One side of a drone's 12.1 kg drop-in battery needs a part that guides it, carries half its weight and holds it down until a thumb frees it. With x from the pack's middle plane, y from the middle of its guide rib and z from the frame's top, the pack's wall is at x = 140 and goes up to z = 63, where an 8 mm bevel leads to its top at z = 71; that vertical rib, 18 mm wide, stands out 7 mm below z = 3, and above that a ledge 32 mm wide stands out 10 mm up to z = 39. The frame offers M4 threads at (157, ±47) at z = 0 and a rib 5 mm lower between them, 10 mm wide round x = 160, a side beam begins at x = 165, and 30,000 a year are needed for outdoor use.

Three jobs fall to one moulding in PA6-GF30, which is stiff enough for a seat and still bends enough for a short spring.

A 3 mm plate on the frame takes the pack's ledge. The weight of 59 N bears about 12 mm inboard of the screws and twists the plate with 0.7 N m; half of that toward each screw makes a shear of about 5 MPa, which is little for this nylon. A foot under the plate stands on the frame's lower rib, so the span between the screws doesn't sag. Below the plate two cheeks form a slot 18.6 mm wide for the 18 mm rib, with gussets behind them.

The latch is an upright arm whose barb reaches 1.6 mm over the ledge, with 0.4 mm of play above it. It tapers from about 4.2 mm thick at the root to 2.9 at the barb. Bending it 1.6 mm over 36 mm strains the root by about 0.8%, which this nylon stands. The arm runs on 52 mm above the barb as a thumb tab, to 20 mm over the pack's top. With only 22 mm a thumb couldn't get behind it: the tab would stand 10.6 mm from the pack's wall, where a thumb needs about 20, and end 10 mm below the pack's top. Its flanks are drafted by only 1°, so that it is still 14 mm wide at its top. Its inner and outer faces have about 0.5° each, to leave the mould, and bring it to 1.8 mm thick there. The steel that forms the barb passes through the slot, so the mould needs no slide there.

CAD program (CadQuery, mm):

```python
"""Battery latch; the frame's top is at z = 27 here. One hand presses the tab aside while the other lifts the pack."""

import math
import cadquery as cq

RIB_H = 22
NODE_H = 27
BEAM_X = 165
GUIDE_SCREWS = [(157, -20), (157, 74)]
BATTERY_HALF = 140
GUIDE_Y = 27


def tan(degrees):
    return math.tan(math.radians(degrees))


GUIDE_T, GUIDE_SLOT, LEDGE_TOP, LEDGE_OUT = 3, 9.3, 66, 10


def guide_window():
    """The slot for the battery's rib; the steel that forms the barb passes through it."""
    length = LEDGE_OUT + 5.7
    return (
        cq.Workplane("XY", origin=(BATTERY_HALF - 5 + length / 2, 0, NODE_H))
        .rect(length, 2 * GUIDE_SLOT)
        .extrude(GUIDE_T)
    )


LATCH_BARB, LATCH_PLAY, LATCH_TAB = 1.6, 0.4, 52  # the tab ends 20 over the pack's top, where a thumb gets behind it


def latch_taper():
    """The flanks of the battery's latch."""
    return cq.Workplane("XY", origin=(150, 0, NODE_H)).rect(40, 17).extrude(120 - NODE_H, taper=1)


x0, x1, seat, barb = BATTERY_HALF + 0.6, BATTERY_HALF + LEDGE_OUT, NODE_H + GUIDE_T, LEDGE_TOP + LATCH_PLAY
arm = [
    (x1 + 0.7, seat - 1),
    (x1 + 0.2, barb),
    (x1 - LATCH_BARB, barb),
    (x1 - LATCH_BARB + 0.05, barb + 1),
    (x1 + 0.4, barb + 7),
    (x1 + 0.8, barb + LATCH_TAB),
    (x1 + 2.6, barb + LATCH_TAB),
    (x1 + 3.1, barb),
    (x1 + 4.9, seat - 1),
]

plate = (
    cq.Workplane("XY", origin=((x0 + BEAM_X - 0.5) / 2, 0, NODE_H))
    .rect(BEAM_X - 0.5 - x0, 108)
    .extrude(GUIDE_T)
    .edges("|Z")
    .fillet(3)
)

# everything under the plate is drawn downwards from its underside
underside = cq.Plane(origin=(0, 0, NODE_H), xDir=(1, 0, 0), normal=(0, 0, -1))
cheek_y = GUIDE_SLOT + 1.6
cheeks = (
    cq.Workplane(underside)
    .pushPoints([((x0 + x1) / 2, cheek_y), ((x0 + x1) / 2, -cheek_y)])
    .rect(x1 - x0, 3.2)
    .extrude(NODE_H + 8, taper=0.6)
)

# gussets to the slot's cheeks, a back across them, and a foot that stands on the frame's rib
gusset_y = (GUIDE_SLOT + 1 + 42) / 2
slope_end = 42 - 0.88 * (NODE_H + 8)
slope = (
    cq.Workplane("YZ", origin=(x0 - 5, 0, 0))
    .polyline([(-42, NODE_H), (42, NODE_H), (slope_end, -8), (-slope_end, -8)])
    .close()
    .extrude(20)
)
gussets = (
    cq.Workplane(underside)
    .pushPoints([(x0 + 1.8, gusset_y), (x0 + 1.8, -gusset_y)])
    .rect(3.2, 42 - GUIDE_SLOT - 1)
    .extrude(NODE_H + 7, taper=0.6)
    .intersect(slope)
)
back = (
    cq.Workplane(underside)
    .center(x1 + 0.8, 0)
    .rect(5.6, 2 * (GUIDE_SLOT + 2.3))
    .extrude(NODE_H - 8, taper=0.6)
)
foot = (
    cq.Workplane(underside)
    .center(GUIDE_SCREWS[0][0], 0)
    .rect(3, 20)
    .extrude(NODE_H - RIB_H, taper=1)
)

# the slot between the cheeks widens downwards
flare = (NODE_H - 7) * tan(0.6)
slot = (
    cq.Workplane("XY", origin=((x0 - 5 + x1 + 0.7) / 2, 0, 7))
    .rect(x1 - x0 + 5.7 + 2 * flare, 2 * (GUIDE_SLOT + flare))
    .extrude(NODE_H - 7, taper=0.6)
)

latch = cq.Workplane("XZ").polyline(arm).close().extrude(GUIDE_SLOT, both=True).intersect(latch_taper())

screw_holes = (
    cq.Workplane("XY", origin=(0, 0, NODE_H))
    .pushPoints([(x, y - GUIDE_Y) for x, y in GUIDE_SCREWS])
    .circle(4.5 / 2)
    .extrude(GUIDE_T)
)

result = (
    plate.union(cheeks)
    .union(gussets)
    .union(back)
    .union(foot)
    .cut(slot)
    .union(latch)
    .cut(guide_window())
    .cut(screw_holes)
)
```
